For delivery, a miniature linear guide needs a removable stop near each end of its rail, so that the carriage cannot run off. The customer pulls the stops out by hand at installation.

Each one sits in an empty screw recess in the rail's top: 6 mm in diameter, 3.5 mm deep, with a 0.1 mm chamfer at the mouth and a 3.5 mm through hole in its floor.

The carriage's end is a rubber face that reaches from the rail's top to 3.1 mm above it. Two steel screw heads stand out of this face, starting 3.75 mm either side of the recess's centre line. The stop must meet the rubber between them.

A hand may push the carriage against the stop with 25 N. Neither the ground rail nor the rubber may be marked. Make 100,000 a year.

The stop must grip by itself, come out by hand and mark nothing, so I choose a soft elastomer, TPE, injection moulded in one piece.

The stud is 6.3 mm in diameter, 0.3 mm over the recess, with a rounded bead of 6.5 mm at half depth for extra grip. A 2.4 mm hollow from below lets the stud squeeze inward as it goes in and keeps the section from being too thick to mould well. A 0.4 mm chamfer brings the foot down to 5.5 mm, so it finds the hole easily.

It stands 2 mm above the rail, enough to pull on and still below the top of the carriage's end face. At 6.3 mm wide it passes between the steel screw heads with 0.6 mm to spare on each side, so only rubber meets it. The upper edge is rounded by 0.5 mm. Whether the grip holds 25 N remains to be tested.

The part in CadQuery (millimetres):

```python
"""Stop plug. The rail's top is z = 0; the plug stands on the counterbore's floor."""

import cadquery as cq

SINK_H = 3.5
DRAFT = 0.5
PLUG_D, PLUG_H, PLUG_EDGE = 6.3, 2, 0.5
PLUG_LEAD, PLUG_CORE, BEAD_D, BEAD_R = 0.4, 2.4, 6.5, 0.5

plug = (
    cq.Workplane("XY", origin=(0, 0, -SINK_H))
    .circle(PLUG_D / 2)
    .extrude(SINK_H + PLUG_H)
    .edges(">Z")
    .fillet(PLUG_EDGE)
    .edges("<Z")
    .chamfer(PLUG_LEAD)
)

# gripping bead
bead = cq.Solid.makeTorus(BEAD_D / 2 - BEAD_R, BEAD_R, cq.Vector(0, 0, -SINK_H / 2))
plug = plug.union(cq.Workplane(obj=bead))

core = (
    cq.Workplane("XY", origin=(0, 0, -SINK_H))
    .circle(PLUG_CORE / 2)
    .extrude(SINK_H, taper=2 * DRAFT)
)

result = plug.cut(core)
```
